A fill pipe hangs under a paste nozzle and is taken off for washing. The pipe ends in a collar that is drawn up against the nozzle; an O-ring elsewhere does the sealing. Design the nut that draws it up.

Distances are from the joint face.

- Nozzle, above: outside thread M22 x 1.5, 10.5 long, then a relief to a shoulder at 13.
- Collar, below: 20 in diameter, 4 thick, on a neck of 16 that is butt-welded to the pipe, also of 16, 12 below the collar.
- The pipe is straight for 41 below the collar, then bends. The nut is put on before the collar is welded, and must drop clear of the thread.
- Paste pressure of 9 bar on a 17 mm circle, plus a plug pressing down with up to 190 N.
- Undone with a spanner several times a week, in water and detergent.
- 300 a year.

The pull is modest: 0.9 MPa on 227 mm² is 204 N, and with the plug about 400 N. Handling sets the sizes more than strength does.

The nut is drilled and tapped from 27 mm hexagon bar, so the spanner flats need no milling. That leaves 2.5 of wall outside the thread at each flat. 304 stands the washing. The nozzle's thread is likely to be stainless too, so it needs food grease against seizing.

A 3 mm lip at the bottom has a 16.5 hole for the pipe and catches the collar by 1.75 all round. At 400 N the lip shears at only 2 MPa, which leaves plenty for a hard pull on the spanner. Above it a 20.5 bore takes the collar, then come 12 of thread.

The nut is 18 long and reaches 11 above the joint, 2 short of the shoulder, so it always tightens on the collar. Undone and clear of the thread, it reaches 14 below the collar, well within the 41 mm of straight pipe. Its lip then lies over the weld, with only 0.25 to spare all round, so the bead must be ground flush.

The model, in FreeCAD:

```python
"""Union nut. The underside of its lip is z = 0, 7 below the joint face, and z points up to the nozzle."""

import math

import FreeCAD as App
import Part
from FreeCAD import Vector

Z, ZERO = Vector(0, 0, 1), Vector(0, 0, 0)
UNION = 22
UNION_PITCH = 1.5
UNION_THREAD = 12
UNION_FLATS = 27
UNION_H = 18
UNION_LIP = 3
PIPE_D = 16


def hexagon(flats, height):
    radius = flats / 2 / math.cos(math.pi / 6)
    points = [Vector(radius * math.cos(i * math.pi / 3), radius * math.sin(i * math.pi / 3), 0) for i in range(6)]
    outline = Part.makePolygon(points + [points[0]])
    return Part.Face(outline).extrude(Z * height)


def turned(profile):
    """A closed profile of (diameter, height), revolved."""
    points = [Vector(d / 2, 0, z) for d, z in profile]
    outline = Part.makePolygon(points + [points[0]])
    return Part.Face(outline).revolve(ZERO, Z, 360)


def stepped(steps):
    """A shaft or bore of (diameter, length) steps."""
    profile, z = [(0, 0)], 0
    for d, length in steps:
        profile += [(d, z), (d, z + length)]
        z += length
    return turned(profile + [(0, z)])


nut = hexagon(UNION_FLATS, UNION_H)
nut = nut.cut(stepped([(PIPE_D + 0.5, UNION_LIP), (UNION - UNION_PITCH, UNION_H - UNION_LIP - UNION_THREAD), (UNION, UNION_THREAD)]))

result = nut
Part.show(result)
```
